This spring throws a panic bar's latch out again after each opening. It sits round the operating lever's pivot, which is the datum; forward is toward the latch.

- It goes over a spacer 12 mm in diameter and 16 mm long.
- It presses down on the latch's 5 mm drive pin, whose axis is 29.2 mm forward and 4.7 mm up at rest. The pin rises on an arc to 27.2 forward and 14.3 up.
- At the drive pin it has to pass between the latch's side walls, 5 mm either side of the middle.
- It can react against the underside of a steel bridge 25.5 mm up, which runs from 7 to 31 mm forward.
- Force on the drive pin at rest: at least 20 N.
- 200,000 cycles, greased, indoors; 30,000 a year.

Both contacts lie forward of the pivot and the pin moves on an arc, so a torsion spring with two forward legs fits: one on the drive pin, one under the bridge. Each leg is 32 mm long and leaves the coil at a tangent.

The coil is 2 mm spring wire with a mean diameter of 15 mm once fitted, so there is 0.5 mm all round the spacer. Winding draws it in, so it is coiled to 15.5 mm, and 0.4 mm is left at the end of the latch's swing. About 4.5 turns at 2.1 mm pitch take up 11.4 mm of its length. As drawn, the moving leg lies 3.4 mm off the middle and clears the latch's wall by 0.6 mm. But the coil is 4.6 mm shorter than the spacer and nothing holds it sideways, so the leg can slide over and rub on the wall. Its end must be deburred and the wall greased.

It is coiled with its legs 52 degrees short of their fitted angle, and pushing it home winds it up. At roughly 0.7 Nm per radian this gives 0.63 Nm, or 23 N on the drive pin. The latch's swing adds 18 degrees, and the wire then sees about 1,100 N/mm² in bending, or 1,200 at the inside of the coil, where the curvature raises it. The life has to be tested. The wire is bent on a coiler and phosphated, which holds grease.

The model, in CadQuery:

```python
"""Latch spring."""

from math import cos, radians, sin
import cadquery as cq


def polar(r, angle, origin=(0, 0)):
    return origin[0] + r * cos(radians(angle)), origin[1] + r * sin(radians(angle))


COIL_WIRE = 2
COIL_R = 7.5
COIL_TURNS = 5
COIL_PITCH = 2.1
COIL_LEG = 32
LEG_ANGLES, LEG_Y = (149, 144.5), 3.4  # moving leg on the bolt's drive pin, fixed leg under the frame's bridge


def latch_spring_path():
    """Moving leg, coils about z, fixed leg, as fitted with the latch at rest.
    The pivot's axis is z, with the latch's middle at z = 0; forward is -x and up is y."""
    start = LEG_ANGLES[0] + 90
    height = COIL_PITCH * (COIL_TURNS + (LEG_ANGLES[1] - 90 - start) / 360)
    helix = cq.Wire.makeHelix(COIL_PITCH, height, COIL_R)
    coil = helix.Edges()[0].moved(cq.Location((0, 0, -LEG_Y), (0, 0, 1), start))
    moving, fixed = (cq.Vector(*polar(COIL_LEG, angle)) for angle in LEG_ANGLES)
    first, last = coil.startPoint(), coil.endPoint()
    return cq.Wire.assembleEdges(
        [cq.Edge.makeLine(first + moving, first), coil, cq.Edge.makeLine(last, last + fixed)]
    )


path = latch_spring_path()
spring = (
    cq.Workplane(cq.Plane(origin=path.startPoint(), normal=path.tangentAt(0)))
    .circle(COIL_WIRE / 2)
    .sweep(path, transition="transformed")
)

result = spring
```
